A robot cat's eyelids and tail are each moved by a worm gearmotor with a crank outside its case. This is the case half on the crank's side. Origin: centre of the motor's front face on the case's split, x along the motor's shaft, z toward the crank, mm.

Needs:
- Fit over half a motor: 20.1 across, flats at z ±7.55, 25 long, boss 6.1, terminals at the rear.
- Steady a 2 mm wheel pin at (8.6, 10.5) that ends at z 8.0. Its gear's top is at z 6.0.
- Carry a 6 mm output shaft at (3.1, 22.3), with a 16.4 flange whose top is at z 6.7. Side load from crank and gear: up to 21 N. The crank starts at z 9.5.
- Hold a home switch, 5.8 thick, with two 2 mm holes at (-4.2, 4.2) and (2.3, 4.2).
- Lower half: pegs 1.9 across and 2.5 high at (16.2, 21) and (-24, 23); 2.6 screws come up at (16.2, 32) and (-24, 13.4).
- Mounting screws pass at (16.2, -9) and (-24, 32), where the eyelids' case meets 5.5 posts at z 9.2.

Everything here sits on or hangs from one flat wall, so the half is a shallow ABS tray, injection moulded with 1.6 mm walls. Its outer face at z 9.2 leaves 0.3 mm under the crank.

The output shaft needs more bearing than the wall gives. A 9.2 mm boss inside lengthens the 6.15 mm bore to 2.35 mm. Its lead-in takes 0.3 mm of that, and 21 N on the other 2.05 mm is about 1.7 MPa. The boss ends 0.15 mm above the shaft's flange and so keeps the shaft down.

A low boss over the wheel's pin does the same for the gear, and its blind hole holds the pin's end with 1 mm of wall left above.

Two drafted pegs, 5 mm high, take the switch, which is then glued. Moulding them here fixes the switch to the shaft's bearing, so its click needs no adjustment.

The two case screws bite in 2.0 mm holes, and the mounting screws pass freely. A quarter ring round each mounting hole centres the case on its post.

CAD program (CadQuery, mm):

```python
"""Crank case cover."""

import math
import cadquery as cq

CASE_WALL = 1.6
DRAFT = 1
PEG_DRAFT = 0.6
BOSS, PILOT, CLEAR = 5.5, 2, 2.9  # for a 2.6 tapping screw
PIN = 2
END_PLAY = 0.15
GEAR_PLAY = 0.15  # of the output shaft in its bore, on the diameter
LEAD_IN = 0.4  # chamfer at the mouth of a bore
SWITCH_T = 5.8
SWITCH_PITCH = 6.5
SWITCH_HOLE = 2
MODULE = 0.5
PINION, SPUR, WORM_WHEEL = 12, 40, 30
FACE = 3
STAGE = MODULE * (PINION + SPUR) / 2
WORM_D = 6
MOTOR_D = 20.1
MOTOR_BOSS = 6.1


def polar(r, degrees, at=(0, 0)):
    return at[0] + r * math.cos(math.radians(degrees)), at[1] + r * math.sin(math.radians(degrees))


CASE_IN = 7.6
COLUMN = 5.4
CASE_OUT = CASE_IN + CASE_WALL
CASE_CORNERS = [(-24, -9), (16.2, -9), (16.2, 32), (-24, 32)]
CASE_MOUNTS, CASE_SCREWS = [CASE_CORNERS[1], CASE_CORNERS[3]], [CASE_CORNERS[2], (-24, 13.4)]
CASE_DOWELS, DOWEL, GEAR_PIN_FOOT, GEAR_PIN_L = [(16.2, 21), (-24, 23)], (1.9, 2.5), -10, 18  # dowel: diameter, length
NEST_D, NEST_H = 8.4, 1.4  # a quarter ring at each mounting hole centres the case on its posts
WHEEL_AT = (8.6, (WORM_D + MODULE * WORM_WHEEL) / 2)
SECOND_AT = polar(STAGE, 115, WHEEL_AT)  # the output of the 100:1 gearmotor, and the spur gear of the 333:1
WHEEL_PINION_L, OUTPUT_Z = 4.5, 2.5
SHAFT_D = 6
SLIP_FLANGE = (16.4, 1.2)
CAM_FROM_SWITCH = (4.1, 18.05)  # the base circle stays 1.2 clear of the lever, and the lobe takes it down to within 0.1 of its end
FLANGE_Z = OUTPUT_Z + FACE


def rod(d, z0, z1, at):
    return cq.Workplane("XY", origin=(*at, z0)).circle(d / 2).extrude(z1 - z0)


def peg(d, root, tip, points, draft=PEG_DRAFT):
    """Drafted bosses or cored holes, d across at their tips."""
    height = abs(tip - root)
    grown = d / 2 + height * math.tan(math.radians(draft))
    cone = cq.Solid.makeCone(grown, d / 2, height, cq.Vector(0, 0, root), cq.Vector(0, 0, tip - root))
    return cq.Workplane("XY").pushPoints(points).eachpoint(lambda loc: cone.moved(loc))


def cored(d, mouth, end, points):
    """Drafted screw holes, d across half way down."""
    return peg(d - abs(end - mouth) * math.tan(math.radians(PEG_DRAFT)), mouth, end, points)


def mouth(d, z, points, size=LEAD_IN):
    """The lead-in chamfer of bores that open at z and run up from there."""
    cone = cq.Solid.makeCone(d / 2 + size, d / 2 - 0.1, size + 0.1, cq.Vector(0, 0, z), cq.Vector(0, 0, 1))
    return cq.Workplane("XY").pushPoints(points).eachpoint(lambda loc: cone.moved(loc))


def slab(outline, root, tip, draft=DRAFT):
    """A drafted extrusion of an outline in the plane z = 0, which has its full size at the root."""
    solid = outline.extrude(abs(tip - root), taper=draft)
    if tip < root:
        solid = solid.mirror("XY")
    return solid.translate((0, 0, root))


def polygon(points, grow=0):
    outline = cq.Workplane("XY").polyline(points).close()
    return outline.offset2D(grow) if grow else outline


def oblong(x0, x1, y0, y1):
    return polygon([(x0, y0), (x1, y0), (x1, y1), (x0, y1)])


rear = CASE_CORNERS[0][0]

# The room in a gear case, between its screw columns.
room = slab(polygon(CASE_CORNERS, 1.2), 0, CASE_IN).cut(peg(COLUMN, CASE_IN, 0, CASE_MOUNTS + CASE_SCREWS))

nests = (
    slab(polygon(CASE_CORNERS), CASE_OUT, CASE_OUT + NEST_H)
    .intersect(peg(NEST_D, CASE_OUT, CASE_OUT + NEST_H, CASE_MOUNTS))
    .cut(peg(BOSS + 0.1, CASE_OUT + NEST_H, CASE_OUT, CASE_MOUNTS, 15))
)

half = (
    slab(polygon(CASE_CORNERS, 1.2 + CASE_WALL), 0, CASE_OUT)
    .cut(room)
    .union(nests)
    .union(peg(4.2, CASE_IN, 0, CASE_DOWELS))
)

# the motor's cradle
half = (
    half.union(slab(oblong(0.05, 1.5, -11, 6), CASE_IN, 0, PEG_DRAFT))
    .union(slab(oblong(rear - 2, -12, MOTOR_D / 2 + 0.05, 11.5), CASE_IN, 0, PEG_DRAFT))
    .cut(cq.Workplane("YZ", origin=(-1, 0, 0)).circle((MOTOR_BOSS + 0.1) / 2).extrude(3))
    .cut(slab(oblong(rear - 4, rear, -8, 8), 0, 3.3, 3))  # terminal window
)

# the wheel's pin
end, pin_d = FACE / 2 + WHEEL_PINION_L + END_PLAY, PIN + 0.06
half = (
    half.union(peg(4.2, CASE_IN, end, [WHEEL_AT]))
    .cut(rod(pin_d, end, GEAR_PIN_FOOT + GEAR_PIN_L + 0.2, WHEEL_AT))
    .cut(mouth(pin_d, end, [WHEEL_AT]))
)

# The home switch stands on the case's cover, with its lever toward the cam.
seat = FLANGE_Z + SLIP_FLANGE[1] + END_PLAY
switch_x, switch_y = SECOND_AT[0] - CAM_FROM_SWITCH[0], SECOND_AT[1] - CAM_FROM_SWITCH[1]
switch_pegs = [(switch_x + s * SWITCH_PITCH / 2, switch_y) for s in (1, -1)]
half = (
    half.union(rod(SHAFT_D + 3.2, seat, CASE_IN, SECOND_AT))
    .union(peg(SWITCH_HOLE - 0.14, CASE_OUT, CASE_OUT + SWITCH_T - 0.8, switch_pegs))
)

# dowel holes, output bore and screw holes
half = (
    half.cut(peg(DOWEL[0] + 0.05, 0, CASE_IN, CASE_DOWELS))
    .cut(mouth(DOWEL[0] + 0.2, 0, CASE_DOWELS, 0.3))
    .cut(rod(SHAFT_D + GEAR_PLAY, seat, CASE_OUT, SECOND_AT))
    .cut(mouth(SHAFT_D + GEAR_PLAY, seat, [SECOND_AT], 0.3))
    .cut(cored(CLEAR, 0, CASE_OUT, CASE_MOUNTS))
    .cut(cored(PILOT, 0, CASE_OUT, CASE_SCREWS))
)

result = half
```
